- Job: carries a painting robot's welded pedestal and ties it to the booth floor. 200 a year.
- Datum: the robot's swing axis in plan; heights from the floor.
- Anchors: four M16, at x ±340, y ±110 mm.
- Pedestal walls, 8 mm thick, stand on the plate on three sides, outer faces 258 mm from the axis. The +y side is open but for two gussets, at x ±200 to ±250, y 238 to 246 mm.
- A motor 130 mm high and 152 mm wide must be lowered inside the walls and drawn out toward +y. The pedestal's top plate has its underside 138 mm above the floor.
- Room on the floor: 900 × 700 mm.
- Loads: 300 kg standing. In work an anchor is lifted with up to 2 kN; if the arm runs into its stops, with an estimated 10 kN for an instant.
- Solvent and overspray.

The motor decides the shape. Over a 15 mm plate only 123 mm of height would remain, and the motor needs 130 mm. So the plate has a 460 mm square opening inside the walls and a gap 200 mm wide out through the +y edge. The motor can then leave at floor level, with 8 mm to spare.

The opening's edge lies 20 mm inside the walls' inner faces and 8 mm inside the gussets, which leaves room for welds. Outside, 790 × 630 mm takes the anchors with 55 mm from hole centre to edge.

S235 welds readily, and plasma cuts this thickness and outline in one go. An anchor pulls 82 mm outside the wall: 10 kN × 82 mm over a strip 150 mm wide and 15 mm thick gives about 146 MPa, below the steel's 235 MPa. The Ø18 mm holes are drilled. A 1 mm chamfer takes the burr off the upper edges before painting.

The part in FreeCAD (millimetres):

```python
"""Floor plate."""

import FreeCAD as App
import Part
from FreeCAD import Vector


def grid_of(xs, ys):
    return [(x, y) for x in xs for y in ys]


CLEARANCE = {3: 3.4, 4: 4.5, 5: 5.5, 6: 6.6, 8: 9, 10: 11, 16: 18}
PEDESTAL_PLATE = 15
PLATE_EDGE = 1  # the chamfer that takes the burr off the upper edges
ANCHOR_SPOTS = grid_of((-340, 340), (-110, 110))
PIT_HALF, GATE_HALF = 230, 100
# Corners (x, y, radius)
FLOOR_HALF_OUTLINE = [(395, -315, 10), (395, 315, 10), (GATE_HALF, 315, 10), (GATE_HALF, PIT_HALF, 10), (PIT_HALF, PIT_HALF, 30), (PIT_HALF, -PIT_HALF, 30)]
FLOOR_PLATE = FLOOR_HALF_OUTLINE + [(-x, y, r) for x, y, r in FLOOR_HALF_OUTLINE[::-1]]


def round_corners(shape, corners, radius):
    """Fillets the upright edges at the corners that have this radius."""
    spots = [Vector(x, y, PEDESTAL_PLATE / 2) for x, y, r in corners if r == radius]
    edges = [e for e in shape.Edges if any(e.CenterOfMass.distanceToPoint(p) < 0.01 for p in spots)]
    return shape.makeFillet(radius, edges)


points = [Vector(x, y, 0) for x, y, r in FLOOR_PLATE]
plate = Part.Face(Part.makePolygon(points + points[:1])).extrude(Vector(0, 0, PEDESTAL_PLATE))
for radius in (10, 30):
    plate = round_corners(plate, FLOOR_PLATE, radius)

upper_edges = [e for e in plate.Edges if e.CenterOfMass.z > PEDESTAL_PLATE - 0.01]
plate = plate.makeChamfer(PLATE_EDGE, upper_edges)

holes = [Part.makeCylinder(CLEARANCE[16] / 2, PEDESTAL_PLATE + 2, Vector(x, y, -1)) for x, y in ANCHOR_SPOTS]
plate = plate.cut(holes)

result = plate
Part.show(result)
```
